- One of two cheeks that hold a removable outrigger on a robot's chassis.
- Datum: chassis centre at floor level; x out along the outrigger, z up.
- The chassis' side wall crosses at 45° and meets the cheek's inner face at x 391. The floor plate's top is at z 153, the deck's underside at z 461.
- Two 24 mm pins pass through both cheeks at x 482, z 366 and x 520, z 196.
- The outrigger is 80 mm wide; the cheeks stand 81 mm apart.
- Its foot, at x 1,386, is pushed up with 7 kN in an emergency stop.
- Indoor use; the pins are drawn whenever the rig moves house.
- 40 a year.

The pins take the foot's moment as a couple. They lie 174 mm apart, so each sees 7 × 885 / 174 = 36 kN, or 18 kN in each cheek.

In 15 mm S355 that is 18,000 / (24 × 15) = 50 MPa of bearing pressure. The lower pin pulls outward against 24 mm of steel: 25 MPa in shear.

The profile is laser-cut. It is 255 mm tall at the wall, where the moment of about 3.5 kNm per cheek gives 21 MPa. Its square edge meets the slanting wall on one side only and leaves an open groove for the weld.

Welding moves the cheeks, so the pin holes are drilled and reamed in line through the finished pair. A 56 mm window lies between the pins.

The part in CadQuery (millimetres):

```python
"""Side clevis, drawn lying flat: x is the brief's x, y is the brief's z, and the thickness runs along z."""

import math
import cadquery as cq

CHASSIS_HALF = 305
FLOOR_Z = 133
FLOOR_T = 20
WALL_Z = FLOOR_Z + FLOOR_T
SIDE_FACET = CHASSIS_HALF * math.sqrt(2)
LEG_W = 80
PINS = [(482, 366), (520, 196)]
PIN_D = 24
CLEVIS_T, CLEVIS_GAP, CLEVIS_LUG, CLEVIS_WINDOW = 15, LEG_W + 1, 32, (490, 285, 56)


def corner(x, y):
    """Selects the upright edge at an outline corner."""
    return cq.selectors.NearestToPointSelector((x, y, CLEVIS_T / 2))


facet = SIDE_FACET - CLEVIS_GAP / 2

(x0, top), (x1, low) = PINS
cheek = (
    cq.Workplane("XY")
    .polyline([
        (facet, WALL_Z),
        (x1 + CLEVIS_LUG + 4, WALL_Z),
        (x1 + CLEVIS_LUG + 4, low + 20),
        (x0 + CLEVIS_LUG, top + 42),
        (facet, top + 42),
    ])
    .close()
    .extrude(CLEVIS_T)
    .edges(corner(x1 + CLEVIS_LUG + 4, WALL_Z)).fillet(30)
    .edges(corner(x1 + CLEVIS_LUG + 4, low + 20)).fillet(60)
    .edges(corner(x0 + CLEVIS_LUG, top + 42)).fillet(34)
    .faces(">Z").workplane(origin=(0, 0, CLEVIS_T))
    .pushPoints([CLEVIS_WINDOW[:2]]).hole(CLEVIS_WINDOW[2])
    .pushPoints(PINS).hole(PIN_D)
)

result = cheek
```
